- Lifting frame for a scrubber's brush cassette and drive; 1,000 a year, damp.
- Datum: roller axis at the cassette's drive face; x towards the free end, y forward, z up.
- Two cassette rails hang from a face at z 38: M3 at x 46, 181, 241, 376, y ±27.
- Spindle housing, 28 mm, on the axis, fixed from outboard: M3 at y ±19.
- Cassette magnets grip at x 0, y ±17, z 20.
- Motor bracket on top, screwed from below: M3 at x 9.5 and 22.5, y ±28.
- Guide pins: M5 at x 66 and 326, y -55.
- Lead screw, 8 mm, at x 196, y -103; nut underneath, two M3 21 mm apart along x.
- Suction spigot, 32 mm, at x 141, y -57; two M3 41 mm apart along x.
- Water bar clips: M3 at x 66 and 336, y 48. Its elbow, 9.6 mm, stands up through the frame at x 382, y 39.
- Two inductive lift switches sense the frame's rear edge from 2 mm: edge at x 256, y -79.
- Belt pull 230 N upward, 21.7 mm outboard of the datum; hanging weight 40 N.

The magnets need steel to grip, and nearly everything else bolts to one level. So I make it one sheet of 3 mm S235, laser-cut, with the drive end folded down to hold the spindle housing. The fold saves a joint between housing and rails, which have to stay in line for the cassette to find its drive.

At 3 mm the sheet takes six turns of an M3 thread, so most neighbours need no nuts. Zinc plating follows.

The belt pulls about 20 mm outside the folded end's middle. Over its 49 mm width that gives 230 x 20 / 73.5 = 63 MPa at the fold, well under the steel's 235 MPa. Beside the spindle's hole less sheet is left, but there the housing's screwed flange backs it.

A tongue 44 mm wide reaches back over the lead nut, so the plate needn't be that deep along its whole length. Three slots of 90 x 26 mm over the roller take out about 0.15 kg.

The model, in CadQuery:

```python
"""Carrier, in the scrubber's own frame: x towards the drive end, y rearward, z up from the floor.
The brief's datum lies at x 196, y -125, z 46 here, and its x and y run the opposite way."""

import cadquery as cq

PLATE = 3


def both(*places):
    """Each place on the left and on the right."""
    return [(s * x, y) for x, y in places for s in (1, -1)]


def grid(x, y, dx, dy):
    """Four places, dx by dy apart, round x, y."""
    return [(x + i * dx / 2, y + j * dy / 2) for i in (1, -1) for j in (1, -1)]


def pair(x, y, dx, dy=0):
    return [(x + s * dx / 2, y + s * dy / 2) for s in (1, -1)]


ROLLER_Y = -125
ROLLER_Z = 46
NUT_PITCH = 21
CASSETTE_X, END_T = (-218, 188), 8
CARRIER_Z, CARRIER_X, CARRIER_Y = 84, (-205, CASSETTE_X[1] + END_T + PLATE), (-178, -46)
SUCTION = (55, -68)
HOSE_BORE = 32
SPIGOT_PITCH = 41
RAIL_HOLE = 27
RAIL_SCREWS = (-180, -45, 15, 150)
DRIP_Y = -164
DRIP_X = (-180, 170)
DRIP_CLIPS = (-140, 130)
MOTOR_FEET = grid(180, ROLLER_Y, 13, 56)
HOUSING_PCD = 38
GUIDES = both((130, -70))
SCREW_Y = -22
WATER_WAY = (DRIP_X[0] - 6, DRIP_Y)

RAIL_HOLES = [(x, ROLLER_Y + s * RAIL_HOLE) for s in (1, -1) for x in RAIL_SCREWS]
CLIP_HOLES = [(x, DRIP_Y - 9) for x in DRIP_CLIPS]

(x0, x1), (y0, y1), top = CARRIER_X, CARRIER_Y, CARRIER_Z + PLATE

plate = (
    cq.Workplane("XY", origin=((x0 + x1 - 7) / 2, (y0 + y1) / 2, CARRIER_Z))
    .rect(x1 - 7 - x0, y1 - y0)
    .extrude(PLATE)
    .edges("|Z")
    .fillet(8)
)
# this tongue lies on the lead screw's nut
tongue = (
    cq.Workplane("XY", origin=(0, y1, CARRIER_Z))
    .rect(44, 2 * (SCREW_Y - y1 + 16))
    .extrude(PLATE)
    .edges("|Z")
    .fillet(12)
)
slots = (
    cq.Workplane("XY", origin=(0, 0, CARRIER_Z))
    .pushPoints([(x, ROLLER_Y) for x in (-140, -25, 90)])
    .slot2D(90, 26)
    .extrude(PLATE)
)
flange = (
    cq.Workplane("XZ", origin=(0, ROLLER_Y, 0))
    .moveTo(x1 - 10, CARRIER_Z)
    .lineTo(x1 - 2 * PLATE, CARRIER_Z)
    .tangentArcPoint((x1 - PLATE, CARRIER_Z - PLATE), relative=False)
    .lineTo(x1 - PLATE, ROLLER_Z - 20)
    .lineTo(x1, ROLLER_Z - 20)
    .lineTo(x1, top - 2 * PLATE)
    .tangentArcPoint((x1 - 2 * PLATE, top), relative=False)
    .lineTo(x1 - 10, top)
    .close()
    .extrude(24.5, both=True)
)

result = (
    plate.union(tongue)
    .cut(slots)
    .union(flange)
    .copyWorkplane(cq.Workplane("YZ", origin=(x1, ROLLER_Y, ROLLER_Z)))
    .pushPoints([(0, 0)])
    .hole(28.2, 5)
    .pushPoints(pair(0, 0, HOUSING_PCD))
    .hole(3, 5)
    .copyWorkplane(cq.Workplane("XY", origin=(0, 0, top)))
    .pushPoints([SUCTION])
    .hole(HOSE_BORE + 0.3)
    .pushPoints([WATER_WAY])
    .hole(11)
    .pushPoints([(0, SCREW_Y)])
    .hole(8.6)
    .pushPoints(GUIDES)
    .hole(5.5)
    .pushPoints(MOTOR_FEET)
    .hole(3.4)
    .pushPoints(RAIL_HOLES + CLIP_HOLES + pair(*SUCTION, SPIGOT_PITCH) + pair(0, SCREW_Y, NUT_PITCH))
    .hole(3)
)
```
